Two motor bays, left and right in a robot's forearm, each have a cast cover that must keep out dust and splashes (IP54). The bays are the same, turned half round the forearm. Distances run rearward from the bay's front wall, and sideways from its centre line.

- Cover rim: from 1 to 274 mm, ±58 mm wide, narrowing to ±50 mm at the front.
- Bay opening: back to 256 mm, ±44 mm wide, ±37 mm at the front.
- M4 screws: ±51 mm at 264 and 155 mm, ±47.5 mm at 29 mm.
- At the front a 40 mm wide motor flange passes under the cover. A sponge strip wraps it, 5 mm thick when free and 6 mm wide.
- One bay has an M6 cable-clip screw at 198 mm, 42 mm off centre.
- The closed cover stands 0.8 mm off the casting.
- 1,600 a year, preferably one kind.

A closed ring isn't possible, because the motor's flange crosses the front. The gasket is a horseshoe, and its weak points are the two ends. Each stops 23.5 mm from the centre line. The free sponge reaches to 25 mm, so each end presses 1.5 mm into it and the seal carries on round the flange.

It is cut from 1 mm NBR sheet on a steel-rule die, which is cheap to make and follows any outline. Under the cover it is squeezed to 0.8 mm, by 20%. The long sides are 15 mm wide, which leaves rubber on both sides of every 4.5 mm screw hole. They stand about 1 mm out past the cover's rim, which does no harm.

The clip's screw stands just inside the opening's edge. A 6.6 mm hole there leaves a notch 1.3 mm deep. It is cut on both sides of the centre line, though only one is used, so that the gasket fits either bay whichever way up it is laid.

CAD program (build123d, mm):

```python
"""Forearm gasket, as it lies in one of the bays.

x runs forward along the forearm, with the bay's front wall at x = 936, and z sideways from the bay's centre line.
The sheet lies on the casting's face at y = 36."""

import math
from typing import NamedTuple
from build123d import *

class Side(NamedTuple):
    """A flat face of a piece. Points on it are (y, z), (x, z) or (x, y); sign turns the plane's normal out of the metal."""
    plane: Plane
    sign: int

    @property
    def out(self):
        return self.plane.z_dir * self.sign

    def lifted(self, by):
        return Side(self.plane.offset(by * self.sign), self.sign)

    def at(self, point=(0, 0), depth=0, turn=0):
        """The place of a part on this face: z out of the metal, x at the angle turn."""
        origin = self.plane.from_local_coords((*point, 0)) - self.out * depth
        return Plane(origin, self.plane.x_dir.rotate(Axis((0, 0, 0), self.plane.z_dir), turn), self.out).location


def near(y):
    return Side(Plane.XZ.offset(-y), 1)


def far(y):
    return Side(Plane.XZ.offset(-y), -1)


def top(z):
    return Side(Plane.XY.offset(z), 1)


def under(z):
    return Side(Plane.XY.offset(z), -1)


class Holes(NamedTuple):
    """A pattern of like holes: drilled, reamed or tapped, under a counterbore or countersink of head across and sink deep."""
    side: Side
    points: list
    d: float
    depth: float
    pitch: float = 0
    head: float = 0
    sink: float = 0
    pilot: float = 0  # depth of the tap drill
    reamed: bool = False
    cone: bool = False
    blind: bool = False

    @property
    def seats(self):
        return [self.side.at(point, 0 if self.cone else self.sink) for point in self.points]


class Motor(NamedTuple):
    frame: float
    flange: float
    stator: float
    brake: float
    encoder: float
    spigot: float
    spigot_height: float
    circle: float
    screw: float
    shaft: float
    shoulder: float
    tip: float
    end_screw: float
    torque: float
    amps: float

    @property
    def length(self):
        return self.stator + self.brake + self.encoder

    @property
    def across(self):
        return self.circle - SOCKET_HEAD[self.screw][0] - 4

    @property
    def tail(self):
        return -self.stator - self.brake - 4

    @property
    def cap(self):
        return 0.38 * self.across

    @property
    def journal(self):
        return round(1.3 * self.shaft)

    @property
    def holes(self):
        return cleared(under(-self.flange), circle(self.circle, 4, 45), self.screw, self.flange)

    @property
    def end_tap(self):
        return tapped(top(self.tip), [(0, 0)], self.end_screw, 12)


def polar(radius, angle, centre=(0, 0)):
    return centre[0] + radius * math.cos(math.radians(angle)), centre[1] + radius * math.sin(math.radians(angle))


def circle(d, count, first=0, centre=(0, 0)):
    return [polar(d / 2, first + 360 * k / count, centre) for k in range(count)]


def grid(us, vs):
    return [(u, v) for u in us for v in vs]


def mirrored(corners):
    """A whole outline from its lower half."""
    return corners + [(u, -v, r) for u, v, r in reversed(corners)]


def tapped(side, points, size, depth, through=False):
    return Holes(side, points, size, depth, PITCH[size], pilot=depth if through else depth + 3 * PITCH[size])


def cleared(side, points, size, depth, sink=0):
    return Holes(side, points, CLEARANCE[size], depth, head=COUNTERBORE[size] if sink else 0, sink=sink)


PITCH = {3: 0.5, 4: 0.7, 5: 0.8, 6: 1, 8: 1.25, 10: 1.5, 12: 1.75}
CLEARANCE = {3: 3.4, 4: 4.5, 5: 5.5, 6: 6.6, 8: 9, 10: 11, 12: 13.5}
COUNTERBORE = {3: 6, 4: 8, 5: 10, 6: 11, 8: 14, 10: 17}
SOCKET_HEAD = {3: (5.5, 2.5), 4: (7, 3), 5: (8.5, 4), 6: (10, 5), 8: (13, 6), 10: (16, 8), 12: (18, 10)}  # ISO 4762: head, key
WRIST_MOTOR = Motor(frame=40, flange=6, stator=72, brake=32, encoder=20, spigot=30, spigot_height=2.5, circle=46, screw=3,
                    shaft=6, shoulder=17, tip=25, end_screw=0, torque=0.48, amps=1)
GASKET_SHEET = 1
MOTOR_STRIP = (6, 5)
BAY_FACE = 36
MOTOR_WALL = 936
BAY_OUTLINE = mirrored([(671, -49, 10), (880, -49, 10), (925, -41, 10)])
BAY_WINDOW = mirrored([(690, -34, 10), (880, -34, 10), (918, -27, 10), (923, -10, 10)])  # with a land under the cover's front wall
STRIP_SQUEEZED = 0.7 * MOTOR_STRIP[1]
BAY_GASKET_END = [(MOTOR_WALL - back, -WRIST_MOTOR.frame / 2 - STRIP_SQUEEZED - 1, 1) for back in (1, MOTOR_STRIP[0])]
BAY_GASKET_OUTLINE = mirrored([*BAY_OUTLINE[:3], *BAY_GASKET_END, *((x, z, -r) for x, z, r in BAY_WINDOW[2::-1])])
BAY_BOLTS = grid([672, 781], [-51, 51]) + grid([907], [-47.5, 47.5])
BAY_RIB = (738, -42)
BAY_GASKET_CLIPS = cleared(far(BAY_FACE + GASKET_SHEET), grid([BAY_RIB[0]], [BAY_RIB[1], -BAY_RIB[1]]), 6, GASKET_SHEET)
BAY_TAPS = [tapped(side, BAY_BOLTS, 4, 9.5) for side in (far(BAY_FACE), near(-BAY_FACE))] + [tapped(near(-BAY_FACE), [BAY_RIB], 6, 12)]


def corner_arcs(corners):
    """For each corner circle, the angle at which the outline meets it and how far it runs round it."""
    normals = [math.degrees(math.atan2(b[1] - a[1], b[0] - a[0]) - math.acos((a[2] - b[2]) / math.dist(a[:2], b[:2])))
               for a, b in zip(corners, corners[1:] + corners[:1])]
    return [(normals[k - 1], (normals[k] - normals[k - 1]) % 360 - (360 if r < 0 else 0)) for k, (_, _, r) in enumerate(corners)]


def outline(corners, side=top(0), inset=0):
    """The face within the corner circles and their tangents."""
    if len(corners) == 1:
        return side.plane * Face(Wire.make_circle(corners[0][2] - inset, Plane((*corners[0][:2], 0))))
    arcs = [[polar(r - inset, start + swing * f, (u, v)) for f in (0, 0.5, 1)] for (u, v, r), (start, swing) in zip(corners, corner_arcs(corners))]
    edges = [edge for arc, after in zip(arcs, arcs[1:] + arcs[:1]) for edge in (Edge.make_three_point_arc(*arc), Edge.make_line(arc[2], after[0]))]
    return side.plane * Face(Wire(edges))


def prism(corners, side, height):
    return Solid.extrude(outline(corners, side), side.out * height)


def half_section(profile):
    """The sketch (radius, z) of a round piece."""
    return Face(Wire.make_polygon([(r, 0, z) for r, z in profile]))


def turned(profile, place=Location()):
    return Solid.revolve(half_section(profile), 360, Axis.Z).moved(place)


def hole_section(holes):
    r, depth = holes.d / 2, holes.depth
    mouth = [(r, 0)]
    if holes.head:
        mouth = [(holes.head / 2, 0), *([] if holes.cone else [(holes.head / 2, -holes.sink)]), (r, -holes.sink)]
    core = (holes.d - holes.pitch) / 2
    floor = [(core, -depth), (core, -holes.pilot), (0, -holes.pilot)] if holes.pilot > depth else [(0, -depth)]
    return [(0, 0), *mouth, (r, -depth), *floor]


def drill(*patterns):
    add([turned(hole_section(holes), holes.side.at(point)) for holes in patterns for point in holes.points], mode=Mode.SUBTRACT)


def panel(corners, taps, lift, thickness, opening=None):
    """A flat cover or gasket that lies lift above the face of its tapped holes."""
    side = taps.side.lifted(lift)
    with BuildPart() as sheet:
        add(prism(corners, side, thickness))
        if opening:
            add(prism(opening, side, thickness), mode=Mode.SUBTRACT)
        drill(cleared(side.lifted(thickness), taps.points, taps.d, thickness))
    return sheet.part


with BuildPart() as sheet:
    add(panel(BAY_GASKET_OUTLINE, BAY_TAPS[0], 0, GASKET_SHEET))
    drill(BAY_GASKET_CLIPS)

result = sheet.part
```
